- Holds a small camera above a laser scanner inside a cart's corner housing.
- Datum: the scanner's vertical axis, on top of the 4 mm shelf from which the scanner hangs. The camera looks along +x.
- Two M4 scanner screws come through the shelf at (8.5, -15.6) and (-15.6, 8.5).
- The scanner's two leads, 4 and 5.5 mm thick with their centres 8 mm apart, rise side by side through a 20 mm hole centred at (-5.7, -5.7).
- Camera: 22 mm square, 10 mm deep, 20 g, with a lens 11 mm across and 8 mm long. Its two M3 threads lie at (y, z) = (-8, -8) and (8, 8) from the lens axis. Lens axis at y = 0, 101 mm above the shelf; lens tip at x = 26.
- The housing's inner walls are at x = 29 and y = 29, their common corner rounded to 26 mm.
- Driving vibration. 120 a year.

The scanner's own screws already pass through the shelf, so they can clamp the bracket too, and the housing needs no more holes. That makes it an L: a foot under the two screws and an upright for the camera, laser-cut from 2 mm 5052 and bent once.

The foot is 42 mm square, enough to surround both screw holes while its corner stays inside the housing's rounded one. A 16 mm slot runs out along the diagonal and leaves the scanner's leads free.

The camera sits behind the upright and looks through an 11.5 mm hole, which puts the lens tip at 26 mm. Its screws enter from the front.

At 42 x 2 mm the upright has 28 mm⁴. The camera's weight acting sideways, 0.2 N at 101 mm, moves it about 0.04 mm.

CAD program (CadQuery, mm):

```python
"""Camera bracket left."""

import cadquery as cq

POD_Z = 120
CAMERA_Z = 275
SCANNER_H = 50
POD_SHELF_T = 4
SCANNER_SCREWS = [(-5, -17), (-5, 17)]
SCANNER_LEAD = (-8, 0)
SCANNER_TURN = 45  # each scanner looks out along its corner's diagonal, so that its 270 degrees take in one side and one end
BRACKET_T, BRACKET_W, BRACKET_FACE, BRACKET_HEEL, BRACKET_NOTCH = 2, 42, 20, -22, 16
LENS_D = 11
CAMERA_SCREWS = [(-8, -8), (8, 8)]
BRACKET_Z = POD_Z + SCANNER_H + POD_SHELF_T
CLEAR = {3: 3.4, 4: 4.5, 5: 5.5, 6: 6.6, 8: 9}

hand = 1

height = CAMERA_Z - BRACKET_Z

# bent sheet
part = (
    cq.Workplane("XZ")
    .polyline([
        (BRACKET_HEEL, 0),
        (BRACKET_FACE, 0),
        (BRACKET_FACE, height + 14),
        (BRACKET_FACE - BRACKET_T, height + 14),
        (BRACKET_FACE - BRACKET_T, BRACKET_T),
        (BRACKET_HEEL, BRACKET_T),
    ])
    .close()
    .extrude(BRACKET_W / 2, both=True)
    .edges(cq.selectors.NearestToPointSelector((BRACKET_FACE - BRACKET_T, 0, BRACKET_T)))
    .fillet(BRACKET_T)
    .edges(cq.selectors.NearestToPointSelector((BRACKET_FACE, 0, 0)))
    .fillet(2 * BRACKET_T)
)

# scanner screws and the notch for its lead
scanner = cq.Workplane("XY").transformed(rotate=(0, 0, hand * SCANNER_TURN))
screws = scanner.pushPoints(SCANNER_SCREWS).circle(CLEAR[4] / 2).extrude(BRACKET_T)
notch = (
    scanner.center(SCANNER_LEAD[0] + 4 - BRACKET_W / 2, 0)
    .rect(BRACKET_W, BRACKET_NOTCH)
    .extrude(BRACKET_T)
    .edges("|Z")
    .fillet(3)
)

# lens and camera screws
camera = cq.Workplane("YZ", origin=(BRACKET_FACE, 0, height))
lens = camera.circle((LENS_D + 0.5) / 2).extrude(-BRACKET_T)
camera_screws = camera.pushPoints(CAMERA_SCREWS).circle(CLEAR[3] / 2).extrude(-BRACKET_T)

result = part.cut(screws).cut(notch).cut(lens).cut(camera_screws)
```
